- Rear half of a watertight box for a site robot's computer and safety electronics, which are mounted on the front half.
- Datum: the middle of the box's lower rear edge, on the deck.
- Behind it: a rail, with M6 screws 50 mm to each side and 15 mm up.
- In front: a lid half, 300 mm wide and 235 mm high. Its rim starts 35 mm ahead of the rail, and a foam seal needs a 2 mm gap there.
- Four M4 studs hold the lid's spacers, 130 mm to each side and 92 mm above and below mid-height.
- Separate end plates are joined on watertight.
- A stowed tool rests on the top, 235 mm up, over the left 32 mm. It weighs 7 kg, part of which is carried elsewhere.
- Rain and cement splashes; 20 a year.

The outline is set by the lid: 300 x 235 mm, and 33 mm deep to leave the seal its 2 mm gap. What remains is how to make the shell tight and stiff at 20 a year.

I cut one blank of 1.5 mm 5052-H32 and bend only its top and bottom edges forward. Two long folds make a channel with open ends. The end plates are welded in there, so there are no folded corners to leak. The inside bend radius equals the sheet's thickness, which this soft alloy takes.

The stowed tool bears on the folded top right beside the left end. The end plate stands under it there, so the thin top does not have to span.

Two 6.6 mm holes take the rail's screws. Rain that runs down behind the box would creep in round bare screws and reach the electronics. I therefore have their heads, which lie inside the box, bedded in polyurethane sealant, all the way round, when the box is screwed on. Four 4 mm holes take press-in studs, which need no welding on the visible face. The box is left as bare aluminium, so wet cement must be washed off it.

CAD program (OpenSCAD, mm):

```openscad
// Control box. The origin is the middle of the rear face's outside, 117.5 mm above the brief's datum; x points right, y down and z forward.

$fn = 96;

eps = 0.01;

CLEAR_M6 = 6.6;

HATCH_GAP = 2;
PROFILE = 30;
// the silver control box
CASE_WIDE = 300;
CASE_HIGH = 235;
CASE_DEEP = 68;
CASE_SHEET = 1.5;
CASE_HALF = (CASE_DEEP - HATCH_GAP) / 2;                            // a foam seal lies between the halves
CASE_POSTS = grid([-130, 130], [-92, 92]);
CASE_BOLTS = grid([-50, 50], [CASE_HIGH / 2 - PROFILE / 2]);        // the screws' heads are bedded in sealant, against rain from behind

function grid(xs, ys) = [for (x = xs, y = ys) [x, y]];

module rods(d, z0, z1, at = [[0, 0]]) {
    for (p = at)
        translate([p[0], p[1], z0])
            cylinder(d = d, h = z1 - z0);
}

// A rectangle standing on y = 0, with its two lower corners rounded.
module trough(wide, deep, radius) {
    hull() {
        for (side = [-1, 1])
            translate([side * (wide / 2 - radius), radius])
                circle(r = radius);
        translate([-wide / 2, radius])
            square([wide, deep - radius]);
    }
}

// Sheet with its two edges at y bent up along +z.
module channel(wide, high, deep, sheet) {
    translate([-wide / 2, 0, 0])
        rotate([90, 0, 90])
            linear_extrude(height = wide)
                difference() {
                    trough(high, deep, 2 * sheet);
                    translate([0, sheet])
                        trough(high - 2 * sheet, deep, sheet);
                }
}

module control_box() {
    difference() {
        channel(CASE_WIDE, CASE_HIGH, CASE_HALF, CASE_SHEET);
        rods(4, -eps, CASE_SHEET + eps, at = CASE_POSTS);
        rods(CLEAR_M6, -eps, CASE_SHEET + eps, at = CASE_BOLTS);
    }
}

control_box();
```
